- Locks a dividing head's crank by dropping into a hole in a fixed plate. The operator pulls it out for each move, with less than 25 N.
- Datum: the crank arm's inner face, positive outward.
- Plate: from -21.5 to -15, with 3 mm holes.
- Other parts on the plate reach up to -4.4; the pulled pin must pass over them.
- Guide sleeve: bore 11 mm from 0 to 28, 9.8 mm to 56.5, then 7.2 mm to 60.5.
- Spring: 9.4 mm outside, 7.6 mm inside, free length 56 mm, 0.68 N/mm, resting against the sleeve at 56.5.
- Grip: a 7 mm hole from 61 to 72.5, with a 2 mm cross pin at 68.5. It rests on the sleeve when the pin is home.
- Side load at the plate up to 74 N.
- 1,500 a year.

One turned piece does the locating, guiding and pulling. I use 42CrMo4, hardened, ground and blackened, because the point enters a steel hole at every move.

The point is 2.97 mm thick, with a chamfer to find the hole, and goes 3.5 mm into the plate. It is thin only up to -12, then a cone leads to a 6 mm shank. With the side load 4.5 mm from the cone, the thin part sees 333 Nmm / 2.57 mm³ = 130 MPa.

A collar 10.94 mm across and 12 mm long guides the pin in the sleeve. Its length also sets the lift: it meets the shoulder at 28 after 16 mm. The tip is then at -2.5, or 1.9 mm over the highest part below.

The spring sits on the collar round a 6.97 mm stem. It is 44.5 mm long at rest and 28.5 mm when pulled, which gives 8 and 19 N. A 2 mm hole at 68.5 takes the grip's cross pin.

CAD program (FreeCAD, mm):

```python
"""Index pin."""

import FreeCAD as App
import Part
from FreeCAD import Vector

PLAY = 0.03
EDGE = 0.5
HOLE_D = 3
CRANK_T = 12
GRIP_D = 19
GRIP_Z = (19, 72.5)
STEM_D = 7
CROSS_PIN = 68.5
CROSS_PIN_D = 2
PISTON_D = 11
TIP_Z, SHANK_D, PISTON_FIT = (-18.5, -12, -8.5), 6, PISTON_D - 2 * PLAY


def section(*corners):
    """Half section about Z; a corner is (diameter, z) or (diameter, z, chamfer)."""
    points = [Vector(d / 2, 0, z) for d, z, *_ in corners]
    outline = []
    for i, (d, z, *size) in enumerate(corners):
        corner = points[i]
        if size:
            for neighbour in (points[i - 1], points[(i + 1) % len(points)]):
                outline.append(corner + (neighbour - corner).normalize() * size[0])
        else:
            outline.append(corner)
    return Part.Face(Part.makePolygon(outline + outline[:1]))


tip, cone, shank = TIP_Z
pin = section((0, tip), (HOLE_D - PLAY, tip, EDGE), (HOLE_D - PLAY, cone), (SHANK_D, shank), (SHANK_D, 0), (PISTON_FIT, 0, 0.3),
              (PISTON_FIT, CRANK_T), (STEM_D - PLAY, CRANK_T), (STEM_D - PLAY, GRIP_Z[1], 0.3), (0, GRIP_Z[1])
              ).revolve(Vector(0, 0, 0), Vector(0, 0, 1), 360)
pin = pin.cut(Part.makeCylinder(CROSS_PIN_D / 2, GRIP_D, Vector(-GRIP_D / 2, 0, CROSS_PIN), Vector(1, 0, 0)))

result = pin
Part.show(result)
```
